We need a cover for the service ports in the lid of a survey drone. Each port is a 28 x 9 mm opening with 3 mm corner radii, in a flat plastic wall 1.8 mm thick, with a USB connector some way below it. The cover keeps out rain, dust and water jets to IP45, and sits in full sun. Technicians open it by hand a few times a year, without tools, and it must stay put under vibration in flight. It should lie low on the lid. Two per aircraft, 40,000 a year.

The opening has to be sealed by something that a finger can peel out, so I make the cover one piece of EPDM, which stands sun and rain, pressed in a simple two-part mould. A plug of 28.5 x 9.5 mm goes into the 28 x 9 mm opening, so the rubber is squeezed by 0.25 mm on every side. It reaches 3 mm down, past the 1.8 mm wall. I hollow it from below with a 24 x 5 mm pocket: the remaining walls of about 2.2 mm can bend inward, where a solid plug would be stiff to push in.

A 38 x 15 mm flange, 1.4 mm thick, overlaps the opening by 5 mm at the ends and 3 mm along the sides. Its edge slopes by 20 degrees. There is no undercut, so the cover leaves the mould and the lid easily, and only friction holds it. It has no tether either, so it can be lost; a spare costs little.

A finger can't get hold of the flange alone: it lies flat on the lid all round, and its edge is only 1.4 mm high and slopes away from the finger. So one end has a pull tab 10 mm wide and 1.5 mm thick, which starts on top of the flange and reaches 6 mm past its end. Its underside is 1 mm above the lid, which lets a fingernail in to lift it, and its top is 2.5 mm above the lid, so the cover still lies low. Under the tab the flange's slope would be an undercut of some 0.4 mm. A root fills it, down to the lid and 0.5 mm past the flange's end, and the mould's parting steps up by 1 mm to form the tab's underside.

The model, in FreeCAD:

```python
"""Port cover."""

import math

import FreeCAD as App
import Part
from FreeCAD import Vector


def rounded_wire(width, height, radius, x, z):
    """A rounded rectangle centred on (x, 0) at height z."""
    a, b = width / 2 - radius, height / 2 - radius
    arcs = [
        Part.makeCircle(radius, Vector(x + cx, cy, z), Vector(0, 0, 1), start, start + 90)
        for cx, cy, start in ((a, b, 0), (-a, b, 90), (-a, -b, 180), (a, -b, 270))
    ]
    lines = [
        Part.makeLine(Vector(x + a, b + radius, z), Vector(x - a, b + radius, z)),
        Part.makeLine(Vector(x - a - radius, b, z), Vector(x - a - radius, -b, z)),
        Part.makeLine(Vector(x - a, -b - radius, z), Vector(x + a, -b - radius, z)),
        Part.makeLine(Vector(x + a + radius, -b, z), Vector(x + a + radius, b, z)),
    ]
    return Part.Wire([edge for pair in zip(arcs, lines) for edge in pair])


def prism(width, height, radius, start, end, draft, x=0):
    """A rounded rectangle extruded between two heights; it narrows by the draft toward the end."""
    inset = abs(end - start) * math.tan(math.radians(draft))
    return Part.makeLoft([
        rounded_wire(width, height, radius, x, start),
        rounded_wire(width - 2 * inset, height - 2 * inset, radius - inset, x, end),
    ], True, True)


cover = prism(38, 15, 5, 0, 1.4, 20)
tab = prism(12, 10, 2, 1, 2.5, 5, x=19)  # pull tab, clear of the lid
root = Part.makeBox(3.5, 10, 1, Vector(16, -5, 0))  # its root, which keeps the flange's slope from being an undercut
plug = prism(28.5, 9.5, 3.25, 0, -3, 1)
cover = cover.multiFuse([tab, root, plug]).removeSplitter()
cover = cover.cut(prism(24, 5, 1.5, -3, 0, 2)).removeSplitter()

result = cover
Part.show(result)
```
